A tablet stands on a ledge in a robot's cradle. This clamp holds its top edge and is lifted by hand to free it. One a year. Heights are from the tablet's lower edge, depths from its screen face, in mm.

- Tablet: 158 high, 16 thick. The visible screen ends at 138. A rubber strip, 1 thick, lies between clamp and top edge.
- The clamp slides on a flat face at depth 21. Two guide pins of 5 diameter stand there at heights 84 and 136, with 9 mm heads that leave 1.9 beneath them.
- A tension spring, 26 long inside its hooks when free and 0.42 N/mm, hangs from the 5 mm neck of a 7 mm peg at height 20, depth 28.5. It should press with about 5 N.
- Lift: 10. It must not jam when pulled at the front.

The clamp has to reach from the spring behind the tablet over its top to the front, so it is one strip bent three times. It is laser-cut from 1.5 mm 5052, 21 mm wide, and painted. Under the pins' heads it has 0.4 mm of play.

- **Front lip:** overlaps the tablet by 6 mm, down to 152, well above the visible screen. Lifting 10 mm clears it. It stands 0.5 mm off the glass.
- **Slots:** 5.5 mm wide, one for each pin. As the pins are 52 mm apart, a pull at the lip can't cock the clamp. The slots' lower ends stop it at 10 mm. At the other end 1.75 mm is left, so the rubber always seats first.
- **Rear tab:** turned backward at height 54.5 (`CLAMP_FOOT`), with a 2 mm hole for the hook. The hooks bear on top of the tab, at 56, and under the peg's neck, at 20 - 2.5 = 17.5. The spring is then 56 - 17.5 = 38.5 mm long and pulls with 12.5 x 0.42 = 5.3 N. With the tab 7.5 mm higher, at 62, it would be 46 mm long and pull with 20 x 0.42 = 8.4 N, well over the 5 N wanted.

CAD program (FreeCAD, mm):

```python
"""Top clamp. X is the height from the tablet's lower edge, -Y the depth from its screen face."""

import FreeCAD as App
import Part
from FreeCAD import Vector

SHEET = 1.5  # the clamp's sheet, and the wall that it slides on
BEND_R = 1.5
TABLET_SIZE = (158, 266, 16)
PAD_T = 2
LINER_T = 1
RAIL_BACK = TABLET_SIZE[2] + PAD_T + SHEET
SPINE_BACK = RAIL_BACK + SHEET
CLAMP_W = 21
CLAMP_FOOT = 54.5  # under the tab; its height sets the spring's pull
CLAMP_LIP = 6
CLAMP_TAB = 11
CLAMP_TRAVEL = 10
GUIDES = (84, 136)
GUIDE_D = 5
PEG_GROOVE = 7.5


def bent_strip(corners):
    """The section of bent sheet on XY, from the corners of its middle line."""
    radius = BEND_R + SHEET / 2
    points = [Vector(x, y, 0) for x, y in corners]
    legs = [(b - a).normalize() for a, b in zip(points, points[1:])]
    sides, starts, ends = [], [], []
    for offset in (SHEET / 2, -SHEET / 2):
        shifts = [Vector(-leg.y, leg.x, 0) * offset for leg in legs]
        last = points[0] + shifts[0]
        starts.append(last)
        side = []
        for i, corner in enumerate(points[1:-1]):
            bend_start = corner - legs[i] * radius
            bend_end = corner + legs[i + 1] * radius
            centre = bend_start + legs[i + 1] * radius
            p1, p3 = bend_start + shifts[i], bend_end + shifts[i + 1]
            p2 = centre + (corner - centre).normalize() * (p1 - centre).Length
            side += [Part.LineSegment(last, p1).toShape(), Part.Arc(p1, p2, p3).toShape()]
            last = p3
        end = points[-1] + shifts[-1]
        side.append(Part.LineSegment(last, end).toShape())
        sides.append(side)
        ends.append(end)
    end_edge = Part.LineSegment(ends[0], ends[1]).toShape()
    start_edge = Part.LineSegment(starts[1], starts[0]).toShape()
    return Part.Face(Part.Wire(sides[0] + [end_edge] + sides[1][::-1] + [start_edge]))


def slot(low, high, width, y, depth):
    """A slot along X between its end centres, cut from `y` towards +Y."""
    r = width / 2
    a, b = Vector(low, y, -r), Vector(high, y, -r)
    c, d = Vector(high, y, r), Vector(low, y, r)
    outline = Part.Wire([
        Part.LineSegment(a, b).toShape(),
        Part.Arc(b, Vector(high + r, y, 0), c).toShape(),
        Part.LineSegment(c, d).toShape(),
        Part.Arc(d, Vector(low - r, y, 0), a).toShape(),
    ])
    return Part.Face(outline).extrude(Vector(0, depth, 0))


CLAMP_BACK, CLAMP_ROOF = SPINE_BACK + 0.15 + SHEET / 2, TABLET_SIZE[0] + LINER_T + SHEET / 2
CLAMP_PATH = [(CLAMP_FOOT + SHEET / 2, -CLAMP_BACK - CLAMP_TAB), (CLAMP_FOOT + SHEET / 2, -CLAMP_BACK), (CLAMP_ROOF, -CLAMP_BACK),
              (CLAMP_ROOF, SHEET / 2 + 0.5), (TABLET_SIZE[0] - CLAMP_LIP, SHEET / 2 + 0.5)]
CLAMP_SLOTS, CLAMP_SLOT_W = [(up - CLAMP_TRAVEL + 0.25, up + 1.5) for up in GUIDES], GUIDE_D + 0.5
CLAMP_HOOK, CLAMP_HOOK_D = SPINE_BACK + PEG_GROOVE, 2  # behind the screen

clamp = bent_strip(CLAMP_PATH).extrude(Vector(0, 0, CLAMP_W)).translated(Vector(0, 0, -CLAMP_W / 2))
for low, high in CLAMP_SLOTS:
    clamp = clamp.cut(slot(low, high, CLAMP_SLOT_W, -CLAMP_BACK - SHEET, 2 * SHEET))
clamp = clamp.cut(Part.makeCylinder(CLAMP_HOOK_D / 2, SHEET, Vector(CLAMP_FOOT, -CLAMP_HOOK, 0), Vector(1, 0, 0)))

result = clamp
Part.show(result)
```
